Red and green lamps at the edge of a circuit board, inside a drone's motor mount, must be visible from outside through this part. From the motor's axis the board's edge is at 29 mm and the outer face of the surrounding cover at 42.4; the cover has a 9.1 x 4.1 mm hole, which narrows by 0.55° a side and goes on through the cover's inner wall, where it is 8.9 x 3.9, and the mount's rim between cover and board leaves an opening 9.4 mm wide at its narrowest. It sees rain, sun and vibration, and 80,000 a year are needed.

Light has to cross 13 mm and three walls, the mount's rim and two of the cover, and water must stay out. A solid clear bar does both. I mould it in polycarbonate in a polished mould, since smooth sides keep the light inside.

The bar is 9 x 4 mm, so it slides into the cover's hole with 0.05 mm a side for adhesive. It narrows by 0.55° a side toward the lamps, as the hole does, for release and easy entry. Its inner end stops at 29.4 mm, 0.4 mm from the board's edge, so the board cannot press on it.

Outside, a head 11.4 x 6.4 mm and 1.2 thick rests on the cover. It sets the depth when the guide is pushed in and covers the bonded joint with a 1.2 mm rim. The mould is filled through this rim, away from the light's path.

CAD program (build123d, mm):

```python
"""Light guide. Leads the light of the board's red and green lamps out through the cover. The origin is on the cover's outer face, 42.4 from the motor's axis, and z points outward."""

from build123d import *

X = Vector(1, 0, 0)
Y = Vector(0, 1, 0)
RIB_DRAFT = 0.55
POST_X = 27
POST_L = 31
GUIDE, GUIDE_FROM, GUIDE_Z = (9, 4, 1), 29.4, -27.3  # the navigation lamp's light guide


def oblong(w, h, r=0, *centres):
    with BuildSketch() as sketch:
        with Locations(*(centres or [(0, 0)])):
            RectangleRounded(w, h, r) if r else Rectangle(w, h)
    return sketch.sketch


def pad(plane, sketch, height, draft=0, mode=Mode.ADD):
    """Extrudes a sketch from a plane; draft narrows it away from the plane."""
    with BuildPart() as prism:
        extrude(sketch, abs(height), taper=draft)
    add(plane.location * (prism.part if height > 0 else prism.part.mirror(Plane.XY)), mode=mode)


GUIDE_FACE = Plane((POST_X + POST_L / 2 - 0.12, 0, GUIDE_Z), Y, X)

with BuildPart() as guide:
    pad(Plane.XY, oblong(*GUIDE), GUIDE_FROM - GUIDE_FACE.origin.X, RIB_DRAFT)
    pad(Plane.XY, oblong(GUIDE[0] + 2.4, GUIDE[1] + 2.4, 2.2), 1.2, 30)

result = guide.part
```
